- Closes the left front corner of a cleaning robot's body and frames two signal lights.
- Datum on the corner's face: u from the front edge, v up from the lower edge, in mm.
- The face turns 52.4° on to the robot's side at u 221. A side cover starts about 39 mm beyond that.
- Front panel: its edge runs from u 0 at the bottom to u 13 at v 679, where the top seam begins. Seams are 2 mm, the top one 3 mm.
- Upright light: v 43 to 197, from u 193–199 round to the side cover.
- Shoulder cover: on the outer face its edge runs from (197, 199) to (33, 255), then up to (44, 560), where it dips 6 mm under the slanted light. Beyond that light it runs up at u 178 to the top seam.
- Slanted light: corners (34, 594), (166, 639), (166, 660), (34, 615). Both lights' lenses are bonded to the panel edge to edge, with no seam.
- An 18 × 28 mm sensor looks out of the side, its middle 21 mm above the lower edge and 16 mm ahead of the side cover.
- A metal mast stands 13 mm behind the outer face, for fixing.
- Splashes and light knocks; no screws in sight. 300 a year.

All but the foot is flat, so a mould isn't worth its price for 300 panels a year. The panel is laser-cut from grained 3 mm ABS sheet, and the foot is bent hot over a form, with 10 mm inside radius. Heat lets the sheet keep the angle without white stress marks.

One piece runs from the foot to the top seam. Between front panel and shoulder only about 21 mm is left, but the strip joins both light frames and avoids two more seams. An 18 mm radius eases the corner where it leaves the wide foot. But with no boss behind it between v 200 and 655, the strip is too soft: over its free 340 mm a push of 5 N bends it by about 10 mm, on to the mast. So two more bosses are bonded behind it, at (19, 365) and (21, 480). They leave at most 115 mm free, and the bend goes with the cube of that length: 10 × (115 / 340)³ = 0.4 mm. The mast's designer is asked for a 4 mm hole behind each, for its screw.

The sensor's opening has 0.3 mm play all round. It sits in the bent leg, in the 43 mm below the upright light. Nothing pierces the visible face for fixing: bosses are bonded behind it and screwed from inside the mast.

Trimmed square to the robot's side, the shoulder leaves a seam 3 to 12 mm wide at the face instead of 2 mm. Its designer is asked to trim it here square to this panel's face, and 2 mm from this panel's edge. The front panel is 3 mm thick and stands at 37.6° to this face, so with a square edge here the seam narrows from 2 mm at the face to 2 − 3 × sin 37.6° = 0.2 mm behind, which the tolerances of cutting and bonding use up. This panel's front edge therefore has a 1.5 mm bevel along its back, routed at 45° after the laser cut. It leaves 2 × cos 37.6° − 1.5 × sin 37.6° = 0.7 mm.

CAD program (FreeCAD, mm):

```python
"""Left corner panel, where it stands on the robot: x to the robot's left, y to its rear, z up from the floor.
The brief's u and v are x and y on the plane CORNER."""

import math
import FreeCAD as App
import Part
from FreeCAD import Vector


def cos(degrees):
    return math.cos(math.radians(degrees))


WALL = 3  # covers
GAP = 2  # seams between covers
BEVEL = 1.5  # along the back of the front edge, to clear the front panel
BODY_Z = 205  # lower edge of the body, top of the base plate
FRONT_Y, FRONT_HALF, FRONT_LEAN = -427, 153, 2
CORNER_TURN, CORNER_LEAN = 37.6, 1.7
SIDE_X, SIDE_LEAN = 328, 3
SEAM_Z = 884


def wall_plane(origin, turn, lean):
    """A wall seen from outside: x along it, y up it, z outward. turn is 0 at the front and 90 at the left side."""
    return App.Placement(Vector(*origin), App.Rotation(Vector(0, 0, 1), turn) * App.Rotation(Vector(1, 0, 0), 90 - lean))


FRONT = wall_plane((0, FRONT_Y, BODY_Z), 0, FRONT_LEAN)
CORNER = wall_plane((FRONT_HALF, FRONT_Y, BODY_Z), CORNER_TURN, CORNER_LEAN)
SIDE = wall_plane((SIDE_X, 0, BODY_Z), 90, SIDE_LEAN)


def outward(plane):
    return plane.Rotation.multVec(Vector(0, 0, 1))


def on_side(y, z, depth=0):
    return SIDE.multVec(Vector(y, (z - BODY_Z) / cos(SIDE_LEAN), -depth))


def rounded(points, radius):
    """A polygon with one radius, or one for each corner."""
    radii = radius if isinstance(radius, (list, tuple)) else [radius] * len(points)
    corners = []
    for i, (point, r) in enumerate(zip(points, radii)):
        if not r:
            corners.append((point, None, point))
            continue
        back = (points[i - 1] - point).normalize()
        ahead = (points[(i + 1) % len(points)] - point).normalize()
        half = back.getAngle(ahead) / 2
        inward = (back + ahead).normalize()
        reach = r / math.tan(half)
        corners.append((point + back * reach, point + inward * (r / math.sin(half) - r), point + ahead * reach))
    edges = []
    for i, (start, middle, end) in enumerate(corners):
        edges.append(Part.LineSegment(corners[i - 1][2], start).toShape())
        if middle is not None:
            edges.append(Part.Arc(start, middle, end).toShape())
    return Part.Face(Part.Wire(edges))


def extrude_both(face, direction, amount):
    return face.translated(direction * -amount).extrude(direction * (2 * amount))


EYE = [(34, 594), (166, 639), (166, 660), (34, 615)]  # slanted light, on the corner
LAMP_TOP, LAMP_FOOT, LAMP_U = 197, 43, (193, 199)  # upright light: its ends, and its front edge at each
SHOULDER_FOOT = (28, 252)  # this panel's inside corner, at the shoulder's foot
COVER_FRONT_Y = -253


def crease(plane, other, v):
    """How far along a wall it meets the next one, at that height."""
    along = plane.Rotation.multVec(Vector(1, 0, 0))
    return (other.Base - plane.multVec(Vector(0, v, 0))).dot(outward(other)) / along.dot(outward(other))


TOP_V = SEAM_Z - BODY_Z
SIDE_CAP_FACE, SIDE_CAP = App.Placement(on_side(-269, 226), SIDE.Rotation), (18, 28)


def round_the_corner(outline):
    """Sheet that lies on the corner and is bent round on to the side, as far as the side cover."""
    axis = outward(CORNER).cross(outward(SIDE)).normalize()
    to_front = outward(CORNER).cross(axis).normalize()
    to_rear = axis.cross(outward(SIDE)).normalize()
    half = to_front.getAngle(to_rear) / 2
    outer = CORNER.multVec(Vector(crease(CORNER, SIDE, 0), 0, 0)) - axis * 100
    inner = outer + (to_front + to_rear).normalize() * (WALL / math.sin(half))
    profile = rounded(
        [outer + to_front * 400, outer, outer + to_rear * 400, inner + to_rear * 400, inner, inner + to_front * 400],
        [0, 4 * WALL + 1, 0, 0, 3 * WALL + 1, 0],
    )
    sheet = profile.extrude(axis * 900)
    sheet = sheet.common(extrude_both(outline, outward(CORNER), 50))
    return sheet.cut(Part.makeBox(1000, 1000, 2000, Vector(-500, COVER_FRONT_Y - GAP, -500)))


points = [(crease(CORNER, FRONT, 0) + GAP, 0), (270, 0), (270, LAMP_FOOT), (LAMP_U[1], LAMP_FOOT), (LAMP_U[0], LAMP_TOP), SHOULDER_FOOT, EYE[0], EYE[3], EYE[2], (EYE[2][0], TOP_V), (crease(CORNER, FRONT, TOP_V) + GAP, TOP_V)]
outline = rounded([CORNER.multVec(Vector(u, v, 0)) for u, v in points], [0, 0, 0, 0, 0, 18, 0, 0, 0, 0, 0])
panel = round_the_corner(outline)

x, y = (SIDE_CAP[0] + 0.6) / 2, (SIDE_CAP[1] + 0.6) / 2
cap = rounded([SIDE_CAP_FACE.multVec(Vector(*p, 0)) for p in [(-x, -y), (x, -y), (x, y), (-x, y)]], 7)
panel = panel.cut(extrude_both(cap, outward(SIDE), 2 * WALL))

halfway = Vector(crease(CORNER, FRONT, TOP_V / 2) + GAP, TOP_V / 2, -WALL)  # up the front edge, on the panel's back
spot = Part.Vertex(CORNER.multVec(halfway))
front_edge = min(panel.Edges, key=lambda e: e.distToShape(spot)[0])
panel = panel.makeChamfer(BEVEL, [front_edge])

result = panel
Part.show(result)
```
